First reduction wheel of a four-stage servo gear train, next to the motor. Heights are from the wheel's lower face.
- It turns at a fifth of the motor's speed, about 2,800 rpm.
- Motor pinion: 12 teeth, module 0.4, 20°, shift +0.4, centre distance 14.4 mm, teeth from -0.8 to 2.7 mm.
- It drives a hardened steel pinion on its own axis. That pinion has 13 teeth of module 0.4, and from 0 to 1.6 mm they are ground down to 5.04 mm across. Above 1.6 mm they stand out to 6.24 mm.
- Another wheel passes over it at 2.1 mm.
- Torque: 0.095 N m at motor stall.
- Greased, inside a closed case at up to 60 °C outside.
- Yearly need: 20,000.

A fifth of the motor's speed from 12 teeth means 60 teeth, and the -0.4 shift cancels the pinion's so that the centre distance stays at 14.4 mm.

The tooth force is small: 0.095 / 0.012 = 7.9 N. At 1.6 mm width that is 7.9 / (1.6 × 0.4 × 0.3) = 41 MPa, which brass carries easily. The width also leaves 0.5 mm under the wheel above.

Brass helps with the joint as well. The hole is a plain 5.0 mm, reamed, and the steel pinion's 5.04 mm teeth bite into it like a knurl, so no key or spline has to be cut. A 0.15 mm chamfer at each end starts the pinion straight.

The blank is turned and reamed, then hobbed on that same hole, which keeps the teeth true to the axis.

CAD program (build123d, mm):

```python
"""First wheel. The pinion's hard teeth bite into its reamed hole like a knurl."""

import math
from typing import NamedTuple
from build123d import *

class Teeth(NamedTuple):
    module: float
    count: int
    shift: float
    backlash: float

    @property
    def pitch_d(self):
        return self.module * self.count

    @property
    def tip_d(self):
        return self.module * (self.count + 2 + 2 * self.shift)

    @property
    def root_d(self):
        return self.module * (self.count - 2.5 + 2 * self.shift)


PRESSURE_ANGLE = 20
WHEEL_1 = Teeth(0.4, 60, -0.4, 0.07)
WHEEL_1_W = 1.6
HUB_1_D = 5
HUB_EDGE = 0.15
LOW = (Align.CENTER, Align.CENTER, Align.MIN)


def turned(outline, at=(0, 0)):
    """A body of revolution about an upright axis, from its (radius, z) outline."""
    with BuildPart(mode=Mode.PRIVATE) as body:
        with BuildSketch(Plane.XZ.offset(-at[1])):
            with BuildLine():
                Polyline([(at[0] + r, z) for r, z in outline], close=True)
            make_face()
        revolve(axis=Axis((*at, 0), (0, 0, 1)))
    return body.part


def polar(r, angle):
    return r * math.cos(angle), r * math.sin(angle)


def half_tooth(teeth, r):
    """Half the angle that an involute tooth covers at radius r."""
    alpha = math.radians(PRESSURE_ANGLE)
    thickness = teeth.module * (math.pi / 2 + 2 * teeth.shift * math.tan(alpha)) - teeth.backlash
    beta = math.acos(min(1, teeth.pitch_d / 2 * math.cos(alpha) / r))
    return thickness / teeth.pitch_d + (math.tan(alpha) - alpha) - (math.tan(beta) - beta)


def tooth_gaps(teeth, tip_d=None, gap_on_x=False):
    """The gaps that the hob cuts; a tooth stands on +X unless a gap is to."""
    root, tip, half_pitch = teeth.root_d / 2, (tip_d or teeth.tip_d) / 2, math.pi / teeth.count
    start = max(root, teeth.pitch_d / 2 * math.cos(math.radians(PRESSURE_ANGLE)))
    flank = [polar(r, half_tooth(teeth, r) - half_pitch) for r in (start, (start + tip) / 2, tip + teeth.module / 20)]
    foot = polar(root, half_tooth(teeth, start) - half_pitch)
    with BuildSketch(mode=Mode.PRIVATE) as gap:
        with BuildLine():
            if start > root:
                Line(foot, flank[0])
            ThreePointArc(*flank)
            Line(flank[2], (tip + teeth.module, 0))
            mirror(about=Plane.XZ)
            Line(foot, (foot[0], -foot[1]))
        make_face()
    with BuildSketch(mode=Mode.PRIVATE) as gaps:
        with PolarLocations(0, teeth.count, 0 if gap_on_x else math.degrees(half_pitch)):
            add(gap.sketch)
    return gaps.sketch


def toothed_disc(teeth, width):
    with BuildPart(mode=Mode.PRIVATE) as disc:
        Cylinder(teeth.tip_d / 2, width, align=LOW)
        with BuildSketch():
            add(tooth_gaps(teeth))
        extrude(amount=width, mode=Mode.SUBTRACT)
    return disc.part


hole = HUB_1_D / 2
with BuildPart() as gear:
    add(toothed_disc(WHEEL_1, WHEEL_1_W))
    add(turned([(0, 0), (hole + HUB_EDGE, 0), (hole, HUB_EDGE), (hole, WHEEL_1_W - HUB_EDGE), (hole + HUB_EDGE, WHEEL_1_W), (0, WHEEL_1_W)]), mode=Mode.SUBTRACT)

result = gear.part
```
